- The face of a robot arm that grippers are bolted to. Datum: that face, on the twist axis.
- Tool side to ISO 9409-1-40-4-M6: 50 mm rim, 25 mm recess, four M6 on 40 from 0°, a 6 mm dowel hole at 45°.
- Behind it, the reducer's output at −12 mm: a 54 mm hub with six M3 on 40, at 120°, 150°, 210°, 240°, 300° and 330°. They can be reached from the tool side only. A 24 mm sleeve, flush with the hub, spins faster in its middle.
- A fixed guard ring with a 66 mm bore has its front at −14 mm and a 5 mm notch for the zero position. This part needs a matching mark.
- 34 N m twisting and 20 N m bending.
- Tools are changed often, and coolant gets everywhere.
- 400 a year.

Threads that see a new gripper every few weeks should be steel, so I turn this from tempered 42CrMo4 bar. Its holes are then made in one set-up, true to the 25 mm recess.

A 3 mm deep recess at the back fits over the 54 mm hub and centres the part. Inside it, a 26 mm relief keeps off the spinning sleeve.

The middle is closed: a solid web, 4.5 mm thick, stands between the 25 mm recess and that relief. A hole through it would let coolant run to the sleeve and the reducer whenever a gripper is off. The M6 threads come out on the hub too, so a thin bead of sealant goes on the hub's face, between them and the relief.

All screws share a 40 mm circle. Three gaps between the M6 threads take two M3 each, and the fourth takes the dowel. The M3 heads sink 4 mm, below the tool face. At about 3.5 kN each they hold 6 × 3,500 × 0.15 × 0.020 = 63 N m by friction, against 34.

Behind the 50 mm rim the body widens to 60 mm, 3 mm clear of the guard ring all round. That shoulder carries a 5 mm notch, which lines up with the ring's under a blade.

The part in CadQuery (millimetres):

```python
"""Tool flange."""

import math
import cadquery as cq


def polar(radius, angle):
    return (radius * math.cos(math.radians(angle)), radius * math.sin(math.radians(angle)))


CLEARANCE = 3.4
COUNTERBORE = 6.5
LEAD_IN = 0.5
NOTCH_W, NOTCH_DEPTH = 5, 3
FLANGE_BOLTS = [polar(20, a) for a in (120, 150, 210, 240, 300, 330)]
HUB = 54
TOOL_BOLTS, TOOL_DOWEL = [polar(20, a) for a in (0, 90, 180, 270)], [polar(20, 45)]  # ISO 9409-1-40-4-M6

# (radius, z); the web at 0 is solid, and keeps coolant from the reducer
TOOL_FLANGE = [
    (30 - LEAD_IN, -15),
    (30, -15 + LEAD_IN),
    (30, -7 - LEAD_IN),
    (30 - LEAD_IN, -7),
    (25, -7),
    (25, -LEAD_IN),
    (25 - LEAD_IN, 0),
    (12.5 + LEAD_IN, 0),
    (12.5, -LEAD_IN),
    (12.5, -6),
    (0, -6),
    (0, -10.5),
    (13, -10.5),
    (13, -12 + LEAD_IN),
    (13 + LEAD_IN, -12),
    (HUB / 2, -12),
    (HUB / 2, -15 + LEAD_IN),
    (HUB / 2 + LEAD_IN, -15),
]

blank = cq.Workplane("XZ").polyline(TOOL_FLANGE).close().revolve()

# reducer screws in their counterbores, tool screws, tool dowel
flange = (
    blank.copyWorkplane(cq.Workplane("XY"))
    .pushPoints(FLANGE_BOLTS)
    .cboreHole(CLEARANCE, COUNTERBORE, 4, 12)
    .pushPoints(TOOL_BOLTS)
    .hole(6, 12)
    .pushPoints(TOOL_DOWEL)
    .hole(6, 7)
    .pushPoints(TOOL_DOWEL)
    .hole(5.8, 8)
)

# A notch in a face, out over its rim. The notches of two links line up under a gauge blade when their axis stands at zero.
zero_notch = (
    cq.Workplane("XY", origin=(0, 31, -7 - NOTCH_DEPTH))
    .slot2D(4 + NOTCH_W, NOTCH_W, 90)
    .extrude(NOTCH_DEPTH + 1)
)

result = flange.cut(zero_notch)
```
